Support for a combat robot's lifting arm and servo; three a year. Datum: pivot axis on the centre plane; x forward, y left, z up.

- Pivot: shoulder screw 6 x 40, M5. Arm and gear fill y = -13.5 to 14.5 and turn 110° up from rest. The arm's back, 12.5 from the axis, rests at 20°.
- Servo: flange at y = -24, shaft at x = -21.6, z = -6.2; case 40.5 x 20, centred 10 behind; holes 48 x 10.
- Pinion: 20.8 across, ending at y = -5.5. Its free end runs on a 6 x 18 dowel.
- Floor: z = -18.5. M3 screws at (-33, 1), (8.5, -19), (-8, 19.5), (8.5, 21); 4 mm pegs at (-15, 3), (9, 7).
- Limits: lid z = 17, battery wall y = 28.
- Removable lock: stem 15 x 11, y = 13 to 24, leaning 30° forward, its back at x = -28 where z = 12.5; takes 255 N, stays in inverted.
- Blow: 560 N on the pivot at y = 8.5.

Blows should pass from pivot to floor without crossing the servo. So one piece holds both ends of the pivot, the servo and the dowel, which also fixes the gears' centres. Printing makes this shape in one piece and without tooling; we sinter it in nylon and then ream the pivot's bore through both cheeks in line. The dowel's blind hole is reamed too, to 5.97, since sintering alone does not hold its press fit of 0.03 mm.

About three quarters of the 560 N goes to the left cheek. There the screw bears on some 4 mm, so the pressure is about 18 MPa, which nylon carries.

The servo goes in from the right through a window, with the pinion already on it, and the pinion slides onto the dowel. A solid block behind the arm does three jobs: it holds the dowel, stops the arm just past 110 degrees, and backs the lock's socket. That socket ends 1.5 mm above the floor. A finger 7 wide and 2.5 thick, cut free in its wall, clicks into the stem.

CAD program (FreeCAD, mm):

```python
"""Cradle. Holds the servo, the pinion's dowel and both ends of the pivot, and has the lock's socket. Origin: on the centre plane, 105 behind the pivot axis and 24 below it."""

import math
import FreeCAD as App
import Part
from FreeCAD import Vector

SIDES = (-1, 1)  # right, left
INSERT_WALL = 0.5
INSERT_L = 6
NUT_PLAY = 0.3
LEAD_IN = 0.4
TUB_BOTTOM, TUB_TOP = 2, 41
BAY_HALF = 25
FLOOR_TOP = TUB_BOTTOM + 3.5
PEG_D = 4
PEG_PLAY = 0.3
PIVOT_X, PIVOT_Z, ARM_HUB_R = 105, 24, 12.5
LIFT, LIFT_PLAY = 110, 0.5  # the arm's back then stands just off its stop in the cradle
ARM_Y = 13.5
ARM_W = 18
ARM_RISE = 20
MODULE = 1.25
PINION_TEETH = 14
GEAR_TEETH = 22
SHIFT = 0.3
PINION_W = 8.5
GEAR_W = 8
MESH_DROP = 16  # the pinion lies below the pivot, so that the raised arm clears its support
PINION_BUSH_L = 4
PINION_PLAY = 0.3
DOWEL_L, DOWEL_PRESS, DOWEL_BOSS_D = 18, 0.03, 11  # ISO 8734, 6 across
BUSH_BORE = 6
BUSH_FLANGE = (10, 1)
ARM_PLAY = 0.3
PIN_L = 40
PIN_Y = 19
PIN_HEAD = (10, 4.5)
PIN_NUT_AF = 8
PIN_NUT_Y = PIN_Y - PIN_L
CENTRES = MODULE * (PINION_TEETH + GEAR_TEETH) / 2
SERVO_X, SERVO_Z = PIVOT_X - CENTRES * math.cos(math.radians(MESH_DROP)), PIVOT_Z - CENTRES * math.sin(math.radians(MESH_DROP))
SERVO_L = 40.5
SERVO_W = 20
SERVO_OFFSET = 10
SERVO_ABOVE = 10
SERVO_HOLES = (48, 10)
SERVO_SCREWS = [(SERVO_OFFSET + i * SERVO_HOLES[0] / 2, k * SERVO_HOLES[1] / 2) for i in SIDES for k in SIDES]
RIGHT_CHEEK = (-24, ARM_Y - ARM_W - GEAR_W - BUSH_FLANGE[1] - ARM_PLAY)
LEFT_CHEEK = (ARM_Y + BUSH_FLANGE[1] + ARM_PLAY, 27.5)
SPLINE_Y = RIGHT_CHEEK[0] + SERVO_ABOVE
DOWEL_Y, DOWEL_BOSS_Y = SPLINE_Y + PINION_W - PINION_BUSH_L, SPLINE_Y + PINION_W + PINION_PLAY
DOWEL_HOLE_L = DOWEL_Y + DOWEL_L + 0.3 - DOWEL_BOSS_Y
CRADLE_X, CRADLE_TAIL_X, CRADLE_WALL = (67, 119), 44.5, 2.5
CRADLE_TOP, RIGHT_CHEEK_TOP, LEFT_CHEEK_TOP = TUB_TOP - 0.3, 32, 36.5
CRADLE_SCREWS = [(72, 1), (113.5, -19), (97, 19.5), (113.5, 21)]
CRADLE_PEGS = [(90, 3), (114, 7)]
LOCK_Y = 6
LOCK_W = 18
STEM_BACK_X, STEM_HEEL_X, STEM_FOOT_Z = 77, 69.75, 7  # its back at the socket's mouth, its heel and its sole
STEM_RAKE, STEM_W, STEM_T, STEM_PLAY, STEM_LEAD_IN = 30, 15, 11, 0.25, 1.5
DETENT_AT, DETENT_TIP_R, DETENT_DEPTH = (75.5, 13), 1, 0.9
FINGER_X, FINGER_W, FINGER_T, FINGER_GAP = (72.5, 94), 7, 2.5, 0.8
FINGER_Y = LOCK_Y + LOCK_W + STEM_PLAY
LEFT, RIGHT, UP = Vector(0, 1, 0), Vector(0, -1, 0), Vector(0, 0, 1)


def polar(r, degrees, about=(0, 0)):
    return (about[0] + r * math.cos(math.radians(degrees)), about[1] + r * math.sin(math.radians(degrees)))


def rounded_outline(corners, y):
    """A face in side view at y, through corners (x, z) or (x, z, radius)."""
    ends = []
    for before, corner, after in zip(corners[-1:] + corners[:-1], corners, corners[1:] + corners[:1]):
        p = Vector(corner[0], y, corner[1])
        if len(corner) == 2:
            ends.append([p])
            continue
        a = (Vector(before[0], y, before[1]) - p).normalize()
        b = (Vector(after[0], y, after[1]) - p).normalize()
        half, r = a.getAngle(b) / 2, corner[2]
        ends.append([p + a * (r / math.tan(half)), p + (a + b).normalize() * (r / math.sin(half) - r), p + b * (r / math.tan(half))])
    edges = []
    for this, following in zip(ends, ends[1:] + ends[:1]):
        if len(this) == 3:
            edges.append(Part.Arc(*this).toShape())
        edges.append(Part.LineSegment(this[-1], following[0]).toShape())
    return Part.Face(Part.Wire(edges))


def span(middle, width):
    return (middle - width / 2, middle + width / 2)


def block(xs, ys, zs):
    """A box between two x, two y and two z."""
    return Part.makeBox(xs[1] - xs[0], ys[1] - ys[0], zs[1] - zs[0], Vector(xs[0], ys[0], zs[0]))


def bores(places, way, d, depth, lead_in=0):
    """Flat-bottomed holes that go in that way from their places."""
    holes = [Part.makeCylinder(d / 2, depth, place, way) for place in places]
    if lead_in:
        holes += [Part.makeCone(d / 2 + lead_in, d / 2, lead_in, place, way) for place in places]
    return holes


def insert_holes(places, way, thread, depth):
    return bores(places, way, thread + 2 * INSERT_WALL, depth)


def pilot_holes(places, way, d, depth):
    """Blind holes that end in a drill's point of 118 degrees."""
    points = [Part.makeCone(d / 2, 0, 0.3 * d, place + way * depth, way) for place in places]
    return bores(places, way, d, depth) + points


def tip_diameter(teeth, shift):
    return MODULE * (teeth + 2 + 2 * shift)


SERVO_INSERTS = [Vector(SERVO_X - x, RIGHT_CHEEK[0], SERVO_Z + z) for x, z in SERVO_SCREWS]
CRADLE_INSERTS = [Vector(x, y, FLOOR_TOP) for x, y in CRADLE_SCREWS]


def stem_at(z, across):
    """The point at height z on a line that leans with the lock's stem, so far in front of its back."""
    rake = math.radians(STEM_RAKE)
    return (STEM_BACK_X + (z - LEFT_CHEEK_TOP) * math.tan(rake) + across / math.cos(rake), z)


def stem_outline(play, top, y):
    """The lock's stem or its socket in side view at y, from its sole up to z = top. Its heel is cut away upright."""
    heel = STEM_HEEL_X - play
    knee = STEM_FOOT_Z + (heel - stem_at(STEM_FOOT_Z, -play)[0]) / math.tan(math.radians(STEM_RAKE))
    return rounded_outline([(heel, STEM_FOOT_Z), stem_at(STEM_FOOT_Z, STEM_W + play), stem_at(top, STEM_W + play), stem_at(top, -play), (heel, knee)], y)


across, stem = (RIGHT_CHEEK[0], LEFT_CHEEK[1]), span(LOCK_Y + LOCK_W - STEM_T / 2, STEM_T + 2 * STEM_PLAY)
back = ARM_RISE + LIFT  # the slope of the raised arm's back
foot = polar(ARM_HUB_R + LIFT_PLAY, back + 90, (PIVOT_X, PIVOT_Z))
run = (LEFT_CHEEK_TOP - foot[1]) / math.sin(math.radians(back))

right_cheek = rounded_outline([(CRADLE_TAIL_X, FLOOR_TOP), (CRADLE_X[1], FLOOR_TOP), (CRADLE_X[1], CRADLE_TOP, 3), (CRADLE_X[0], CRADLE_TOP),
                               (CRADLE_X[0], RIGHT_CHEEK_TOP), (CRADLE_TAIL_X, RIGHT_CHEEK_TOP, 6)], RIGHT_CHEEK[1])
cradle = right_cheek.extrude(RIGHT * (RIGHT_CHEEK[1] - RIGHT_CHEEK[0]))
walls = [
    block(CRADLE_X, across, (FLOOR_TOP, FLOOR_TOP + CRADLE_WALL)),
    block(CRADLE_X, LEFT_CHEEK, (FLOOR_TOP, LEFT_CHEEK_TOP)),
    block(CRADLE_X, (BAY_HALF, LEFT_CHEEK[1]), (FLOOR_TOP, CRADLE_TOP)),
    block((CRADLE_X[0], CRADLE_X[0] + CRADLE_WALL), across, (FLOOR_TOP, CRADLE_TOP)),
]

# A block behind the arm is its upper stop, carries the dowel and backs the socket
stop = rounded_outline([(CRADLE_X[0], FLOOR_TOP), (foot[0], FLOOR_TOP), foot, polar(run, back, foot), (CRADLE_X[0], LEFT_CHEEK_TOP)], LEFT_CHEEK[0])
stop = stop.extrude(RIGHT * (LEFT_CHEEK[0] - (ARM_Y - ARM_W + LIFT_PLAY)))
cradle = cradle.multiFuse(walls + [stop]).removeSplitter()

# Servo window and inserts; the pinion goes in through it, on the servo, and slides onto the dowel
cradle = cradle.cut(block(span(SERVO_X - SERVO_OFFSET, SERVO_L + 0.4), RIGHT_CHEEK, span(SERVO_Z, SERVO_W + 0.4)))
dowel = Vector(SERVO_X, DOWEL_BOSS_Y, SERVO_Z)
cradle = cradle.cut(bores([dowel], RIGHT, tip_diameter(PINION_TEETH, SHIFT) + 1, DOWEL_BOSS_Y - RIGHT_CHEEK[0]))
cradle = cradle.fuse(Part.makeCylinder(DOWEL_BOSS_D / 2, CRADLE_WALL, dowel, LEFT)).removeSplitter()
cradle = cradle.cut(pilot_holes([dowel], LEFT, BUSH_BORE - DOWEL_PRESS, DOWEL_HOLE_L))
cradle = cradle.cut(insert_holes(SERVO_INSERTS, LEFT, 3, INSERT_L + 1))

# Pivot: seat of the head, a bore reamed through both cheeks, pocket of the nut
cradle = cradle.cut(bores([Vector(PIVOT_X, LEFT_CHEEK[1], PIVOT_Z)], RIGHT, PIN_HEAD[0] + 0.5, LEFT_CHEEK[1] - PIN_Y))
cradle = cradle.cut(bores([Vector(PIVOT_X, PIN_Y, PIVOT_Z)], RIGHT, BUSH_BORE, PIN_L, LEAD_IN))
nut_r = (PIN_NUT_AF + NUT_PLAY) / 2 / math.cos(math.radians(30))
nut = rounded_outline([polar(nut_r, 90 + 60 * i, (PIVOT_X, PIVOT_Z)) for i in range(6)], PIN_NUT_Y)
cradle = cradle.cut(nut.extrude(RIGHT * (PIN_NUT_Y - RIGHT_CHEEK[0])))

# The lock's socket, with a flared mouth and a chamfer along the block's slope
cradle = cradle.cut(stem_outline(STEM_PLAY, LEFT_CHEEK_TOP, stem[1]).extrude(RIGHT * (stem[1] - stem[0])))
x, z = stem_at(LEFT_CHEEK_TOP - STEM_LEAD_IN, 0)
mouth = App.Placement(Vector(x, sum(stem) / 2, z), App.Rotation(Vector(0, 1, 0), STEM_RAKE))
sections = []
for rise, flare in ((0, STEM_PLAY), (STEM_LEAD_IN, BAY_HALF - LOCK_Y - LOCK_W), (STEM_W, BAY_HALF - LOCK_Y - LOCK_W)):
    near, far, half = -flare, STEM_W + flare, STEM_T / 2 + flare
    corners = [(near, -half), (far, -half), (far, half), (near, half), (near, -half)]
    sections.append(Part.makePolygon([mouth.multVec(Vector(u, v, rise)) for u, v in corners]))
cradle = cradle.cut(Part.makeLoft(sections, True, True))
slope = App.Placement(Vector(foot[0], stem[0], foot[1]), App.Rotation(Vector(0, 1, 0), 90 - back))
corners = [(STEM_LEAD_IN, 0), (0, STEM_LEAD_IN), (-STEM_LEAD_IN, 0), (0, -STEM_LEAD_IN), (STEM_LEAD_IN, 0)]
chamfer = Part.Face(Part.makePolygon([slope.multVec(Vector(u, v, 0)) for u, v in corners]))
cradle = cradle.cut(chamfer.extrude(slope.Rotation.multVec(Vector(0, 0, run))))

# The detent's finger is cut free in the socket's left wall
free = (FINGER_X[0] - FINGER_GAP, FINGER_X[1])
cradle = cradle.cut(block(free, (FINGER_Y - 2 * FINGER_GAP, LEFT_CHEEK[1]), span(DETENT_AT[1], FINGER_W + 2 * FINGER_GAP)))
finger = block(FINGER_X, (FINGER_Y, FINGER_Y + FINGER_T), span(DETENT_AT[1], FINGER_W))
detent = Part.makeCone(DETENT_TIP_R + DETENT_DEPTH + STEM_PLAY, DETENT_TIP_R, DETENT_DEPTH + STEM_PLAY,
                       Vector(DETENT_AT[0], FINGER_Y, DETENT_AT[1]), RIGHT)
cradle = cradle.multiFuse([finger, detent]).removeSplitter()

# The floor screws' inserts and the pegs' holes
cradle = cradle.cut(insert_holes(CRADLE_INSERTS, UP, 3, INSERT_L + 1))
cradle = cradle.cut(bores([Vector(x, y, FLOOR_TOP) for x, y in CRADLE_PEGS], UP, PEG_D + PEG_PLAY, CRADLE_WALL, LEAD_IN))

result = cradle.removeSplitter()
Part.show(result)
```
